- Two 608 bearings sit on a fixed 8 mm journal with 18 mm between their facing sides. This part keeps their inner rings apart while a nut clamps the stack.
- Inner rings: 8 mm bore, 12.5 mm across the land. The seals and outer rings beyond that turn, and must not be touched.
- Around it, turning with the outer rings, is a second distance ring: 19 mm bore, 18 ± 0.02 mm long.
- The bearings' end play absorbs a difference of 0.04 mm between the two lengths. More than that loads the balls.
- It slides on by hand.
- Ten a year. It is shut in behind seals, so stays dry and clean.

Length is what matters here. The other ring may be 0.02 mm out either way, which leaves me the same: 18 ± 0.02 mm keeps the pair within 0.04 mm even at opposite limits. Turning and facing from bar reaches that without grinding, and both ends can be checked with a micrometer.

The outside is 12 mm, just inside the 12.5 mm land, so the spacer presses on the inner ring and never reaches the moving seal. The bore is 8.2 mm. It slips over the journal and leaves the bearings to do the centring. That makes a wall of 1.9 mm.

All edges are chamfered 0.3 mm, because a burr on an end face would upset the length I have just paid for. Aluminium 6061 is light and quick to turn. Shut in behind the seals, it needs no coating, which would only add another thickness to control.

CAD program (build123d, mm):

```python
"""Inner spacer."""

from build123d import *

EDGE = 0.3
BEARING_W = 7
BEARING_ZS = (-27, -2)
SPACER_L = BEARING_ZS[1] - BEARING_ZS[0] - BEARING_W
SPACER_D = 12
SPACER_BORE = 8.2
UP = (Align.CENTER, Align.CENTER, Align.MIN)
outside = SPACER_D
bore = SPACER_BORE
length = SPACER_L
edge = EDGE

with BuildPart() as body:
    Cylinder(outside / 2, length, align=UP)
    Hole(bore / 2)
    if edge:
        chamfer(body.edges().filter_by(GeomType.CIRCLE), edge)

result = body.part
```
